This is the elbow of a 30 kg robot arm: it joins the elbow drive to the forearm's roll drive. Origin on the elbow axis; x back, y up, z towards the lower arm, whose face sweeps past at z = 112.

- Elbow reducer: seat at z = 60, spigot 182, flange 244, twelve M10 on 220.
- Its motor: coaxial, seat at z = −30 facing away, pilot 110, four M8 on 145.
- Roll reducer: axis along x at y = 160, seat at x = −200 facing forward, body 140, flange 170, twelve M8 on 156.
- Its motor: seat at x = −117 facing back, z = −65, pilot 70, four M5 on 90. Greased spur gears join it to the reducer.
- A 35 mm cable tube turns on the roll axis and needs a 52 × 7 seal.
- A 40 mm post on the arm, at radius 134 and reaching to z = 82, travels from 200° to 335° (x towards y). Stop it 1.5° beyond each end, against 27 kN.
- One dowel clocks each reducer: 8 mm at 75° on the 220 circle, and 6 mm at z = 78 on the 156 circle.
- Zeroing pins: 8 mm from the arm, at x = −136, y = 0; and 6 mm from the far side, at x = −205, y = 160, for a gauge that reaches over to the collar on the roll reducer's output.
- Two cable clamps, M6: one beside the elbow motor at x = 114, y = 0, and one on the drum's rim at 285°.

Greasy, misty shop; 200 a year.

Two crossing drives, a gear chamber and two end stops in one piece call for a casting. Ductile iron takes the stop's blows, and sand moulds with cores suit 200 a year. Cores form the drum, the nose and the motor's bay; the faces are then milled from four sides.

The elbow reducer's spigot and its motor's pilot are bored from the same side, because the input gear sits on the motor shaft and must run true. About 9.5 mm of iron remains round the elbow reducer's flange.

A wall 16 to 19 mm thick parts the gear chamber from the open bay of the roll motor. It carries the cable tube's seal and two plugs for grease. The pinion's pocket runs out into the reducer's bore, so no thin fin is left between them.

Two lugs on the drum's rim, at 182° and 344°, meet the post. They end at z = 108, 4 mm clear of the arm. The first stands on a broader ledge, which stiffens its foot. A cored pocket takes metal out of the chin.

CAD program (CadQuery, mm):

```python
"""Elbow housing."""

import math
import cadquery as cq

CAP_SCREW = {5: 0.8, 6: 1, 8: 1.25, 10: 1.5}  # ISO 4762: pitch
DOWEL_LONG = {6: 16, 8: 20}  # ISO 8734, by diameter


class Holes:
    """Like holes in one face, whose z points out of the metal."""

    def __init__(self, face, spots, d, depth, pitch=0, pilot=0):
        self.face, self.spots, self.d, self.depth = face, spots, d, depth
        self.pitch = pitch  # tapped, if it has one
        self.pilot = pilot  # how much deeper the tap drill goes


class Seat:
    """A round, flat-bottomed cut about the origin of its face."""

    def __init__(self, face, d, depth, lead=0):
        self.face, self.d, self.depth = face, d, depth
        self.lead = lead  # lead-in chamfer


def shifted(face, x=0, y=0, z=0):
    """The face, moved along its own axes."""
    return cq.Plane(face.toWorldCoords((x, y, z)), face.xDir, face.zDir)


def tapped(face, spots, size, depth, through=False, pitch=None):
    pitch = pitch or CAP_SCREW[size]
    return Holes(face, spots, size, depth, pitch, 0 if through else 3 * pitch)


def dowelled(face, d, *spots):
    """The holes, from an undersize reamer, into which dowels are pressed by half their length."""
    return Holes(face, list(spots), d - (SEATED if d < 8 else 2 * SEATED), DOWEL_LONG[d] / 2 + 1)


def faced(face, d):
    return Seat(shifted(face, z=STOCK + 1), d, STOCK + 1)


def polar(radius, angle):
    return radius * math.cos(math.radians(angle)), radius * math.sin(math.radians(angle))


def ring(radius, count, start=0):
    return [polar(radius, start + 360 * k / count) for k in range(count)]


def above(z, x=0, y=0):
    return cq.Plane((x, y, z), (1, 0, 0), (0, 0, 1))


def below(z, x=0, y=0):
    return cq.Plane((x, y, z), (1, 0, 0), (0, 0, -1))


ELBOW_UP = 160
STOCK = 3  # left on a casting's machined faces
DRAFT = 1.5
SEATED = 0.01
O_GROOVE = 3.969
O_DEPTH = 2.3


class Motor:
    def __init__(self, pilot, pilot_high, circle):
        self.pilot, self.pilot_high, self.circle = pilot, pilot_high, circle


MOTOR_130 = Motor(110, 5, 145)
MOTOR_80 = Motor(70, 3, 90)


class Cycloid:
    """z = 0 is the seat of the case's flange, and the output looks up."""

    def __init__(self, flange_d, spigot_d, spigot, case_spots, case_dowel):
        self.flange_d, self.spigot_d, self.spigot, self.case_spots = flange_d, spigot_d, spigot, case_spots
        self.case_dowel = case_dowel  # diameter, spot


CYCLOID_3 = Cycloid(244, 182, 10, ring(110, 12), (8, polar(110, 75)))


class Compact:
    """A reducer of the wrist's axes, with its own output bearing: z = 0 is the seat of the flange, and the output looks up."""

    def __init__(self, flange_d, circle, body_d, depth, case_dowel):
        self.flange_d, self.circle, self.body_d, self.depth = flange_d, circle, body_d, depth
        self.case_dowel = case_dowel  # diameter, spot
        self.spots = ring(circle / 2, 12, 15)


COMPACT_4 = Compact(170, 156, 140, 40, (6, (78, 0)))
SEAL_4 = (35, 52, 7)


def motor_spots(motor):
    return ring(motor.circle / 2, 4, 45)


ZERO_PIN = 136
NOSE_END, REDUCER_4_SEAT, GEAR_WALL, MOTOR_4_SEAT = 214, 200, 133, 117  # forward of axis 3
ELBOW_ROWS = [  # x, bottom, top, near side at top and bottom, far side at top and bottom, fullness
    (-NOSE_END - STOCK, 65, 255, 95, 95, 95, 95, 2), (-205, 50, 255, 95, 86, 95, 88, 2.05), (-185, 4, 255, 97, 58, 98, 62, 2.35),
    (-160, -36, 255, 98, 52, 100, 56, 2.7), (-130, -68, 253, 98, 54, 98, 50, 2.9), (-100, -92, 246, 94, 58, 84, 42, 3),
    (-70, -106, 228, 88, 62, 62, 32, 3.2), (-40, -110, 203, 80, 62, 42, 26, 3.5), (0, -114, 184, 73, 62, 30, 22, 3.5),
    (40, -104, 157, 68, 60, 24, 20, 3.5), (75, -84, 116, 64, 58, 20, 18, 3.2), (102, -55, 66, 54, 50, 16, 16, 2.6),
]
DRUM_R, DRUM_NEAR, REDUCER_3_SEAT, DRUM_FLOOR, MOTOR_3_SEAT = 133, 76, 60, 0, -30
MOTOR_3_FLAT, MOTOR_3_SPOT = (-73, 163, -73, 163), 186  # the cast flat round motor 3, and the machined one
BAY_FLOOR, BAY_CHEEK = 102, 26  # the open bay of motor 4
CHIN_POCKET, CHIN_FLOOR = [(-180, 72), (-160, 14), (-112, -42), (-100, 34), (-76, 84)], 22  # open to the far side
MODULE_4, WHEEL_4_TEETH, PINION_4_TEETH = 1.25, 64, 40
MOTOR_4_OFF = MODULE_4 * (WHEEL_4_TEETH + PINION_4_TEETH) / 2
PINION_4_FLOOR = REDUCER_4_SEAT - COMPACT_4.depth + 1  # the pinion's pocket runs out into the reducer's bore
TOP_PADS, TOP_PAD_SIZE, TOP_PAD_UP = (-186, -146), (22, 84), 260
ELBOW_LUG_ANGLE, ELBOW_LUG_TIP, ELBOW_LUG_WIDE, ELBOW_LUG_TOP = 182, 154, 42, 108  # the front stop of axis 3
REAR_LUG_ANGLE, REAR_LUG = 344, [(106, 0), (146, 0), (143, 18), (120, 50), (106, 50)]  # the other one, from its face
TUBE_4_D = 35
RIM_PAD_ANGLE, RIM_PAD_OUT, RIM_PAD_SIZE = 285, 140, (24, 26, 28)  # for the cable clamp on the drum


def forward(u, z=0):
    return cq.Plane((-u, ELBOW_UP, z), (0, 0, 1), (-1, 0, 0))


def rearward(u, z=0):
    return cq.Plane((-u, ELBOW_UP, z), (0, 0, -1), (1, 0, 0))


MOTOR_3_FACE, MOTOR_4_FACE = below(MOTOR_3_SEAT), rearward(MOTOR_4_SEAT, -MOTOR_4_OFF)
CASE_3_THREADS = tapped(above(REDUCER_3_SEAT), CYCLOID_3.case_spots, 10, 18)
MOTOR_3_THREADS = tapped(MOTOR_3_FACE, motor_spots(MOTOR_130), 8, 16)
CASE_4_THREADS = tapped(forward(REDUCER_4_SEAT), COMPACT_4.spots, 8, 18)
MOTOR_4_THREADS = tapped(MOTOR_4_FACE, motor_spots(MOTOR_80), 5, 10)
CASE_3_DOWEL, CASE_4_DOWEL = dowelled(above(REDUCER_3_SEAT), *CYCLOID_3.case_dowel), dowelled(forward(REDUCER_4_SEAT), *COMPACT_4.case_dowel)
SMALL_DEPTH = 1.1
MOTOR_4_SEATS = [Seat(MOTOR_4_FACE, MOTOR_80.pilot, MOTOR_80.pilot_high + 2), Seat(MOTOR_4_FACE, MOTOR_80.pilot + 4, SMALL_DEPTH)]  # its pilot, and the O-ring's recess
FILL_4_THREADS = tapped(rearward(MOTOR_4_SEAT - STOCK), [(0, 42), (0, -42)], 10, GEAR_WALL - MOTOR_4_SEAT + STOCK, True, 1)  # grease in and out of the roll gears' chamber
ZERO_4_PIN = 6  # a zeroing gauge with two pins bridges the nose and the roll reducer's collar on their far side
NOSE_ZERO_HOLE = Holes(below(-ELBOW_ROWS[1][5], ELBOW_ROWS[1][0], ELBOW_UP), [(0, 0)], ZERO_4_PIN, 6)
MOTOR_4_BOSS, MOTOR_4_FLAT = 92, (-120, -24, 45, 63)  # its machined flat: from z, to z, half its height, and the cutter
ELBOW_ZERO_HOLE = Holes(above(ELBOW_LUG_TOP), [(-ZERO_PIN, 0)], 8, 14)
FILL_3_THREAD = tapped(MOTOR_3_FACE, [(30, 76)], 10, DRUM_FLOOR - MOTOR_3_SEAT, True, 1)
ELBOW_CLIP_THREAD = tapped(shifted(MOTOR_3_FACE, z=STOCK), [(114, 0)], 6, 14)
RIM_PAD = cq.Plane((*polar(RIM_PAD_OUT, RIM_PAD_ANGLE), 0), (*polar(1, RIM_PAD_ANGLE + 90), 0),
                   (*polar(1, RIM_PAD_ANGLE), -math.tan(math.radians(DRAFT))))
RIM_CLIP_THREAD = tapped(RIM_PAD, [(0, -RIM_PAD_SIZE[2] / 2)], 6, 14)
DRUM_SEATS = [Seat(above(DRUM_NEAR), CYCLOID_3.flange_d + 1, DRUM_NEAR - REDUCER_3_SEAT), Seat(above(REDUCER_3_SEAT), CYCLOID_3.spigot_d, CYCLOID_3.spigot + 3, 1)]
MOTOR_3_BORE = Seat(above(DRUM_FLOOR), MOTOR_130.pilot, DRUM_FLOOR - MOTOR_3_SEAT)
MOTOR_3_SEATS = [faced(MOTOR_3_FACE, MOTOR_3_SPOT), Seat(MOTOR_3_FACE, MOTOR_130.pilot + 2 * O_GROOVE, O_DEPTH)]  # its face, and the O-ring's recess
NOSE_SEATS = [Seat(forward(NOSE_END), COMPACT_4.flange_d + 1, NOSE_END - REDUCER_4_SEAT), Seat(forward(REDUCER_4_SEAT), COMPACT_4.body_d, COMPACT_4.depth + 1, 1),
              Seat(forward(GEAR_WALL), SEAL_4[1], SEAL_4[2] + 1, 1)]


def spun(profile, face=above(0), rounds=()):
    """A solid of revolution about the face's z from (radius, z) corners; rounds gives (corner, radius)."""
    half = cq.Plane(face.origin, face.xDir, -face.yDir)
    return outline(half, profile, rounds).revolve(360, (0, 0, 0), (0, 1, 0))


def outline(face, points, rounds=()):
    """A polygon on a face, ready to extrude or revolve, with the listed corners rounded."""
    shape = cq.Face.makeFromWires(cq.Wire.makePolygon([cq.Vector(x, y, 0) for x, y in points], close=True))
    for k, radius in rounds:
        corner = cq.Vector(*points[k], 0)
        shape = shape.fillet2D(radius, [min(shape.Vertices(), key=lambda v: (v.Center() - corner).Length)])
    return cq.Workplane(face).add(shape.outerWire().moved(face.location)).toPending()


def rounded(wide, high, corner):
    return cq.Sketch().rect(wide, high).vertices().fillet(corner).reset()


def pad(face, wide, high, corner, rise, draft=DRAFT, edge=0):
    """A drafted block with round corners on a face."""
    block = cq.Workplane(face).placeSketch(rounded(wide, high, corner)).extrude(rise, taper=draft)
    if edge:
        block = block.faces(cq.selectors.DirectionMinMaxSelector(face.zDir)).edges().fillet(edge)
    return block


def drill(body, *sets):
    """Cuts holes in the body. A thread is drawn at its major diameter, with the tap drill's hole below it."""
    for h in sets:
        mouth = shifted(h.face, z=1)
        body = body.cut(cq.Workplane(mouth).pushPoints(h.spots).circle(h.d / 2).extrude(-h.depth - 1))
        if h.pilot:
            body = body.cut(cq.Workplane(mouth).pushPoints(h.spots).circle((h.d - h.pitch) / 2).extrude(-h.depth - h.pilot - 1))
    return body


def bore(body, *seats):
    """Cuts seats in the body."""
    for s in seats:
        mouth = [(s.d / 2 + s.lead, 0), (s.d / 2, -s.lead)] if s.lead else [(s.d / 2, 0)]
        body = body.cut(spun([(0, 0), *mouth, (s.d / 2, -s.depth), (0, -s.depth)], s.face))
    return body


def reached(values, x):
    """How many of the rising values are not above x."""
    return sum(v <= x for v in values)


def section(x, y0, y1, near_top, near_low, far_top, far_low, n):
    """An egg-shaped outline across x, whose halves lean in from z = 0 by the draft. n: 2 an ellipse, 4 nearly square."""
    edges, turns = [], [k * math.pi / 200 for k in range(201)]
    for side, top, low in ((1, near_top, near_low), (-1, far_top, far_low)):
        lean, fine = math.tan(math.radians(DRAFT)) * (top + low) / 2, []
        for t in turns:
            across, rise = math.copysign(abs(math.cos(t)) ** (2 / n), math.cos(t)), abs(round(math.sin(t), 9)) ** (2 / n)
            blend = (1 + math.sin(across * math.pi / 2)) / 2
            fine.append(cq.Vector(x, (y0 + y1) / 2 + ((y1 - y0) / 2 - lean * rise) * across, side * rise * (low + (top - low) * blend)))
        run = [0]
        for a, b in zip(fine, fine[1:]):
            run.append(run[-1] + (b - a).Length)
        points = [fine[0]]
        for k in range(1, 12):
            s = run[-1] * k / 12
            i = reached(run, s) - 1
            points.append(fine[i] + (fine[i + 1] - fine[i]) * ((s - run[i]) / (run[i + 1] - run[i])))
        points.append(fine[-1])
        ways = [cq.Vector(0, -lean, way * side * deep).normalized() * (run[-1] / 12) for way, deep in ((1, top), (-1, low))]
        edges.append(cq.Edge.makeSpline(points, tangents=ways, parameters=[float(k) for k in range(13)], scale=False))
    return cq.Wire.assembleEdges(edges)


def even(rows, count):
    """Rows at even steps of x, on curves that pass through the given ones and never overshoot them."""
    rates = [[(v - u) / (b[0] - a[0]) for u, v in zip(a, b)] for a, b in zip(rows, rows[1:])]
    slopes = [rates[0], *([2 * p * q / (p + q) if p * q > 0 else 0 for p, q in zip(a, b)] for a, b in zip(rates, rates[1:])), rates[-1]]
    out = []
    for i in range(count):
        x = rows[0][0] + (rows[-1][0] - rows[0][0]) * i / (count - 1)
        k = min(reached([r[0] for r in rows], x), len(rows) - 1) - 1
        h = rows[k + 1][0] - rows[k][0]
        t = (x - rows[k][0]) / h
        out.append([(1 + 2 * t) * (1 - t) ** 2 * a + t * (1 - t) ** 2 * h * p + t * t * (3 - 2 * t) * b + t * t * (t - 1) * h * q
                    for a, b, p, q in zip(rows[k], rows[k + 1], slopes[k], slopes[k + 1])])
    return out


def elbow_skin():
    skin = cq.Workplane(obj=cq.Solid.makeLoft([section(*row) for row in even(ELBOW_ROWS, 26)]))
    skin = skin.union(spun([(0, GEAR_WALL), (56, GEAR_WALL), (88, REDUCER_4_SEAT - 22), (93, NOSE_END - 4), (0, NOSE_END - 4)], forward(0), [(2, 50)]))  # the neck runs out into it
    low, high = MOTOR_3_SEAT - STOCK, DRUM_NEAR + STOCK
    skin = skin.union(spun([(0, low), (DRUM_R - 2, low), (DRUM_R + 1, 0), (DRUM_R - 1, high), (0, high)], rounds=[(1, 6)]))
    for x in TOP_PADS:
        skin = skin.union(pad(cq.Plane((x, TOP_PAD_UP - 26, 0), (1, 0, 0), (0, 1, 0)), *TOP_PAD_SIZE, 6, 26, 4))
    outward = (*polar(1, ELBOW_LUG_ANGLE), 0)
    skin = skin.union(pad(cq.Plane((*polar(ELBOW_LUG_TIP - 24, ELBOW_LUG_ANGLE), 0), outward, (0, 0, 1)), 52, ELBOW_LUG_WIDE, 6, ELBOW_LUG_TOP))
    skin = skin.union(pad(cq.Plane((*polar(ELBOW_LUG_TIP - 20, ELBOW_LUG_ANGLE - 4), 0), outward, (0, 0, 1)), 58, ELBOW_LUG_WIDE + 14, 10, DRUM_NEAR + 2, edge=4))  # a ledge at the lug's foot
    rear = cq.Plane((0, 0, 0), (*polar(1, REAR_LUG_ANGLE), 0), (0, 0, 1))
    skin = skin.union(outline(rear, REAR_LUG, [(k, 4) for k in range(len(REAR_LUG))]).extrude(ELBOW_LUG_TOP, taper=DRAFT))
    deep, wide, high = RIM_PAD_SIZE
    skin = skin.union(pad(cq.Plane((*polar(RIM_PAD_OUT - deep / 2, RIM_PAD_ANGLE), 0), (*polar(1, RIM_PAD_ANGLE), 0), (0, 0, -1)), deep, wide, 4, high))
    boss = (  # the boss of motor 4
        cq.Workplane(shifted(MOTOR_4_FACE, z=STOCK))
        .placeSketch(
            rounded(MOTOR_4_BOSS, MOTOR_4_BOSS, 16),
            rounded(90, 70, 30).moved(cq.Location(cq.Vector(-16, 0, MOTOR_4_SEAT - STOCK - (REDUCER_4_SEAT - 12)))),
        )
        .loft()
    )
    skin = skin.union(boss)
    bay = outline(rearward(MOTOR_4_SEAT - STOCK),  # its bay
                  [(-BAY_CHEEK, BAY_FLOOR - ELBOW_UP), (150, BAY_FLOOR - ELBOW_UP), (150, 150), (-BAY_CHEEK, 150)], [(0, 8)])
    skin = skin.cut(bay.extrude(2 * NOSE_END))
    x0, x1, y0, y1 = MOTOR_3_FLAT
    skin = skin.cut(pad(shifted(MOTOR_3_FACE, (x0 + x1) / 2, (y0 + y1) / 2, STOCK), x1 - x0, y1 - y0, 13, 90, -8))
    return skin.cut(spun([(0, 0), (MOTOR_3_SPOT / 2 + 2, 0), (MOTOR_3_SPOT / 2 + 14, 90), (0, 90)], shifted(MOTOR_3_FACE, z=STOCK)))


def elbow_room():
    seat, r, hole, high = REDUCER_3_SEAT + STOCK, CYCLOID_3.spigot_d / 2 - STOCK, MOTOR_130.pilot / 2 - STOCK, DRUM_NEAR + STOCK
    rim = CYCLOID_3.flange_d / 2 - STOCK
    room = spun([(0, high), (rim, high), (rim, seat), (r, seat), (r, DRUM_FLOOR), (hole, DRUM_FLOOR), (hole, MOTOR_3_SEAT - STOCK), (0, MOTOR_3_SEAT - STOCK)], rounds=[(4, 6)])
    r, rim, neck = COMPACT_4.body_d / 2 - STOCK, COMPACT_4.flange_d / 2 - STOCK, TUBE_4_D / 2 + 3
    room = room.union(spun([(0, NOSE_END + STOCK), (rim, NOSE_END + STOCK), (rim, REDUCER_4_SEAT + STOCK), (r, REDUCER_4_SEAT + STOCK), (r, REDUCER_4_SEAT - COMPACT_4.depth),
                            (52, GEAR_WALL), (neck, GEAR_WALL), (neck, MOTOR_4_SEAT - STOCK), (0, MOTOR_4_SEAT - STOCK)], forward(0)))
    r = MOTOR_80.pilot / 2 - STOCK
    room = room.union(spun([(0, MOTOR_4_SEAT - STOCK), (r, MOTOR_4_SEAT - STOCK), (r, MOTOR_4_SEAT + 8), (r - 2.5, MOTOR_4_SEAT + 11), (r - 2.5, PINION_4_FLOOR), (0, PINION_4_FLOOR)],
                           forward(0, -MOTOR_4_OFF), [(4, 3)]))
    chin = outline(above(CHIN_FLOOR), CHIN_POCKET, [(0, 12), (1, 40), (2, 12), (4, 8)])
    return room.union(chin.extrude(-110, taper=-DRAFT))


def make_elbow_housing():
    elbow = elbow_skin().cut(elbow_room())
    start, end, half, cutter = MOTOR_4_FLAT
    flat = cq.Plane((cutter / 2 - MOTOR_4_SEAT, ELBOW_UP, (start + end) / 2), (0, 0, 1), (0, 1, 0))
    elbow = elbow.cut(cq.Workplane(flat).slot2D(end - start + cutter, cutter).extrude(half, both=True))
    elbow = bore(elbow, faced(forward(NOSE_END), 200), *DRUM_SEATS, *NOSE_SEATS, MOTOR_3_BORE, *MOTOR_3_SEATS, *MOTOR_4_SEATS)
    elbow = bore(elbow, Seat(above(ELBOW_LUG_TOP), CYCLOID_3.flange_d + 1, ELBOW_LUG_TOP - DRUM_NEAR))
    return drill(elbow, CASE_3_THREADS, MOTOR_3_THREADS, CASE_4_THREADS, MOTOR_4_THREADS, ELBOW_ZERO_HOLE, FILL_3_THREAD, ELBOW_CLIP_THREAD, RIM_CLIP_THREAD,
                 CASE_3_DOWEL, CASE_4_DOWEL, FILL_4_THREADS, NOSE_ZERO_HOLE)


result = make_elbow_housing()
```
